Design one half of a split block that joins two tubes between an upper and a lower drone motor. The same half must serve above and below, at all four corners: 80 a year.

The datum is the motors' axis, at the height of both tubes' centres.
- A 16 mm square tube runs through along x.
- A 12 mm square tube comes in along y and stops short of the first; it is glued.
- Each tube has a vertical 2.6 mm dowel hole: 15 mm from the axis in the first, 17.5 mm in the second.
- Motor plates lie on the joint at heights of ±11 mm. Their M3 bolts pass at (±13.5, ±17.5).
- Four motor screws on a 25 mm circle, at 45° to the tubes, have heads 5.7 mm across and 1.65 mm high on the plates' inner faces.
- Loads: 34 N of thrust, and 70 N along either tube from a knock.

Two crossing seats with a firm grip suit a milled block of 6061-T6. Outline, seats, window and holes are all cut from the split face, so they stay true to each other.

The half measures 36 x 44 mm, which leaves 2.8 mm outside the bolt holes. It stops 0.15 mm short of the middle, and the 0.3 mm gap between two halves lets the bolts close on the 16 mm tube. The smaller tube's seat is 12.1 mm each way. That leaves room for glue, and ensures that the bolts grip the larger tube first.

A 25 mm square window clears the motor screws' heads and removes metal that carries little.

Dowels take a knock without relying on friction: 70 N over two shear faces of a 2.5 mm pin is 7 MPa. Their holes are repeated on all four sides, so one piece fits every corner and either way up.

The part in OpenSCAD (millimetres):

```openscad
// Corner block. Half of the block: seats for the cross tube and the side tube, and a window for the heads of the motor's screws.
// The side tube's seat is 0.05 mm deeper than half its tube, for glue, so that the bolts close on the cross tube first.

$fn = 96;

CLEAR_M3 = 3.4;
TUBE = 16;
SIDE_TUBE = 12;
SEAT_PLAY = 0.1;
SPLIT = 0.3;
CLAMP_H = 11;
BLOCK_X = 36;
BLOCK_Y = 44;
BLOCK_R = 4.5;
BLOCK_WINDOW = 25;
BLOCK_WINDOW_R = 3.5;
BLOCK_BOLT_X = 13.5;
BLOCK_BOLT_Y = 17.5;
DOWEL_HOLE = 2.6;
DOWEL_X = 15;
DOWEL_Y = 17.5;
SIGNS = [1, -1];
eps = 0.01;

BLOCK_BOLTS = [for (sx = SIGNS, sy = SIGNS) [sx * BLOCK_BOLT_X, sy * BLOCK_BOLT_Y]];
BLOCK_DOWELS = [
    for (side = SIGNS) [side * DOWEL_X, 0],
    for (side = SIGNS) [0, side * DOWEL_Y]
];

module rounded_rectangle(width, length, r) {
    offset(r = r)
        square([width - 2 * r, length - 2 * r], center = true);
}

module holes(points, d) {
    for (p = points)
        translate([p[0], p[1], 0])
            cylinder(d = d, h = CLAMP_H + eps);
}

module block() {
    difference() {
        translate([0, 0, SPLIT / 2])
            linear_extrude(CLAMP_H - SPLIT / 2)
                difference() {
                    rounded_rectangle(BLOCK_X, BLOCK_Y, BLOCK_R);
                    rounded_rectangle(BLOCK_WINDOW, BLOCK_WINDOW, BLOCK_WINDOW_R);
                }
        cube([BLOCK_X + 2 * eps, TUBE + SEAT_PLAY, TUBE], center = true);
        cube([SIDE_TUBE + SEAT_PLAY, BLOCK_Y + 2 * eps, SIDE_TUBE + SEAT_PLAY], center = true);
        holes(BLOCK_BOLTS, CLEAR_M3);
        holes(BLOCK_DOWELS, DOWEL_HOLE);
    }
}

block();
```
